- The rear wheels of a welding cart, with gas cylinders above them, turn on this part.
- Datum: the cart's centre line.
- The tray that it carries is 490 mm wide; its underside, 100 mm above the floor, is flat over the middle 478 mm. The joint to it is permanent.
- Wheels: 180 mm in diameter, 46 mm wide, plain bore for a 20 mm shaft, one outside each end of the tray. They turn freely, and come off with one hand tool.
- Standing load 700 N a wheel; three times that over a door sill.
- 200 needed a year.

Two stub axles would each need a bracket and have to be lined up. One bar right across lines up both wheels by itself, and its top, at 90 + 10 = 100 mm, just meets the tray, to which it is welded.

Bright S235 bar of 20 mm already has the wheels' size, so it is only sawn, and tapped M8 in both ends. A screw and a large washer hold each wheel. The length is 490 + 2 × 48 = 586 mm, which gives each 46 mm wheel 2 mm of end play.

The wheel's middle is 24 + 6 = 30 mm from the end of the tray's flat, where the weld ends. A jolt of 2,100 N bends the bar there with 63 N·m; over a section modulus of 785 mm³ that is 80 MPa. The tapped holes end well before that section, so it is solid.

A plain bar would have nothing to hold the wheels on. So each end has an M8 hole on the bar's axis, drilled 23 mm deep and threaded for 20 mm. An M8 × 20 screw through a 2 mm washer reaches 18 mm into it, and so clamps the washer before it meets the thread's end.

The part in FreeCAD (millimetres):

```python
"""Axle."""

import math

import FreeCAD as App
import Part
from FreeCAD import Vector

TRAY_W = 490
WHEEL_W = 46
AXLE_D = 20

PITCH = {8: 1.25}
DRILL_POINT = 118


def drilled_depth(d, depth):
    return depth + 2.5 * PITCH[d]


def tap(at, way, d, depth):
    """A hole from the point at, along way."""
    r = d / 2
    core, deep = r - PITCH[d] / 2, drilled_depth(d, depth)
    thread = Part.makeCylinder(r, depth + 0.5, at - way * 0.5, way)
    drill = Part.makeCylinder(core, deep, at, way)
    point = Part.makeCone(core, 0, core / math.tan(math.radians(DRILL_POINT / 2)), at + way * deep, way)
    return thread.multiFuse([drill, point]).removeSplitter()


AXLE_L = TRAY_W + 2 * (WHEEL_W + 2)

axle = Part.makeCylinder(AXLE_D / 2, AXLE_L, Vector(0, 0, -AXLE_L / 2))
for side in (-1, 1):
    axle = axle.cut(tap(Vector(0, 0, side * AXLE_L / 2), Vector(0, 0, -side), 8, 20))  # M8, for the screws that hold the wheels

result = axle
Part.show(result)
```
